Lift one corner of a 69 g indoor toy quadcopter, turning clockwise seen from above. Datum: rotor axis, z = 0 on the drive gear's top face.

- Hover: 0.17 N at 10,600 rpm for about 1.35 mN m. Full throttle: 0.27 N at 13,500 rpm.
- Drive: a spigot 3.3 in diameter with two opposite flats 1.35 from the axis, top at z 6.2, sides drawn in by half a degree. A 1.4 x 4 screw, head 2.7 x 1.15, enters it from above.
- A blocked rotor gives 6.1 mN m.
- Room: a guard ring begins at radius 37. Spokes reach up to z 0.4, and the motor housing up to z 2.2 within 11.5 of the axis. The housing is open within 5.6 of the axis; the motor's pinion stands in this opening, from 4.7 off the axis and up to z 0.5. The craft's height limit is at z 11.2.
- Children fly it into walls and furniture; owners replace it with a screwdriver.
- 400,000 a year.

Blades that hit furniture should bend and spring back, so the propeller is moulded in PP. A diameter of 69 mm leaves 2.5 mm to the guard ring. The larger the disc, the less power hover takes.

Three blades share the lift. Each is a cambered, twisted sheet. At 22 mm radius the chord is 7.8 mm in plan and drops by 2.6 mm, an angle of 18°. Thickness falls from 1.0 mm at the root to 0.75 at the tip. The leading edge is half an ellipse over a fifth of the chord, because a square edge would spoil the flow on a blade this small.

At the hub a blade is 4.7 mm wide. A third of full lift, 0.09 N about 22 mm further out, bends it with about 3 MPa.

The 5 mm hub has a socket with two flats and 0.03 mm of play. A 0.8 mm floor rests on the spigot, and the screw's head is sunk in a recess above it.

The part in CadQuery (millimetres):

```python
"""Propeller CW. Here z = 0 is the ground under the craft; the drive gear's top face, the brief's z = 0, is at z = 31.8."""

import math
import cadquery as cq

WALL = 0.8
DRAFT = 1
LEAD_IN = 0.3
CLEAR_D = 1.6
Z_TOP = 43
Z_GEAR = 30.3
GEAR_FACE = 1.5
SPIGOT_D, SPIGOT_FLAT, Z_SPIGOT = 3.3, 1.35, 38  # flats drive the propeller, so its screw carries no torque
FLATS = {-1: 2, 1: 3}  # by the spin: a propeller goes only on a rotor of its own hand
PROP_R, BLADES, HUB_D, Z_HUB_FOOT, Z_HUB_TOP, HUB_RECESS_D = 34.5, 3, 5, 32, 40.4, 3.1
LEAD_Y, CORNER_X, TIP_R = 2.1, 9, 2.4
STATIONS = ((0, 39.5, 11.8, 5.6, 1), (CORNER_X, 39.2, 10.2, 4.2, 0.9), (22, 38.6, 7.9, 2.6, 0.8), (35, 38.1, 5.5, 1.2, 0.75))
CAMBER = 0.13  # of the drop
NOSE = 0.2  # the leading edge is half an ellipse, this share of the chord long
NOSE_ROOM = 0.1  # the plan passes ahead of the nose, and leaves it round
ROOT_NECK = ((4.2, -3.7), (1, -1.8))  # the trailing edge on its way into the hub
Z_PROP_SCREW = Z_SPIGOT + WALL


def drive_spigot(spin, play, z0, z1):
    """The flatted spigot that turns the propeller, as a full body."""
    profile = (
        cq.Sketch()
        .circle(SPIGOT_D / 2 + play)
        .parray(SPIGOT_FLAT + play + SPIGOT_D / 2, 0, 360, FLATS[spin])
        .rect(SPIGOT_D, SPIGOT_D, mode="s")
    )
    return cq.Workplane(origin=(0, 0, z0)).placeSketch(profile).extrude(z1 - z0, taper=DRAFT / 2)


def blade_point(station, spin, s, depth):
    """A point (y, z) of a blade, at the share s of its chord; depth is 0 on its back and 1 on its face."""
    _, z_lead, chord, drop, thickness = station
    return spin * (LEAD_Y - s * chord), z_lead - drop * (s - 4 * CAMBER * s * (1 - s)) - depth * thickness


def camber_line(station, spin, depth, start):
    """Three points across a blade, from start to a little past its trailing edge."""
    return [blade_point(station, spin, s, depth) for s in (start, 0.5, 1.1)]


def nose_line(station, spin):
    """Points round the leading edge, from a blade's back to its face."""
    angles = [math.radians(a) for a in range(0, 181, 30)]
    return [blade_point(station, spin, NOSE * (1 - math.sin(a)), (1 - math.cos(a)) / 2) for a in angles]


def start_tangent(points):
    """The direction in which the arc through three points sets out."""
    return cq.Edge.makeThreePointArc(*[cq.Vector(*p) for p in points]).tangentAt(0)


def blade_plan(spin):
    """The blade's outline from above, as a tall block."""
    trailing = lambda station: LEAD_Y - station[2]
    corner, neck, root, *outline = [
        (x, spin * y)
        for x, y in (
            (CORNER_X, trailing(STATIONS[1])),
            *ROOT_NECK,
            (0, LEAD_Y + NOSE_ROOM),
            (PROP_R, LEAD_Y + NOSE_ROOM),
            (PROP_R, trailing(STATIONS[-1])),
        )
    ]
    return (
        cq.Workplane()
        .moveTo(*corner)
        .threePointArc(neck, root)
        .polyline(outline, includeCurrent=True)
        .close()
        .extrude(Z_TOP)
        .edges("|Z and >X")
        .fillet(TIP_R)
        .edges("|Z and <Y" if spin > 0 else "|Z and >Y")
        .fillet(0.6)
    )


def blade(spin):
    """A twisted, cambered sheet with a round nose, trimmed to the blade's plan."""
    sections = []
    for station in STATIONS:
        back, face = camber_line(station, spin, 0, NOSE), camber_line(station, spin, 1, NOSE)
        section = (
            cq.Workplane("YZ", origin=(station[0], 0, 0))
            .spline(nose_line(station, spin), tangents=[-start_tangent(back), start_tangent(face)])
            .threePointArc(face[1], face[2])
            .lineTo(*back[2])
            .threePointArc(back[1], back[0])
            .close()
        )
        sections.append(section.val())
    return cq.Workplane(obj=cq.Solid.makeLoft(sections)).intersect(blade_plan(spin))


spin = -1

one_blade = blade(spin).val()
blades = cq.Workplane().polarArray(0, 0, 360, BLADES).eachpoint(lambda loc: one_blade.moved(loc))

prop = (
    cq.Workplane(origin=(0, 0, Z_HUB_FOOT))
    .circle(HUB_D / 2)
    .extrude(Z_HUB_TOP - Z_HUB_FOOT)
    .edges(">Z")
    .fillet(LEAD_IN)
    .union(blades)
    # socket for the gear's spigot
    .cut(drive_spigot(spin, 0.03, Z_GEAR + GEAR_FACE, Z_SPIGOT))
    .faces(">Z")
    .workplane(origin=(0, 0, Z_HUB_TOP))
    .cboreHole(CLEAR_D, HUB_RECESS_D, Z_HUB_TOP - Z_PROP_SCREW, Z_HUB_TOP - Z_SPIGOT)
)

result = prop
```
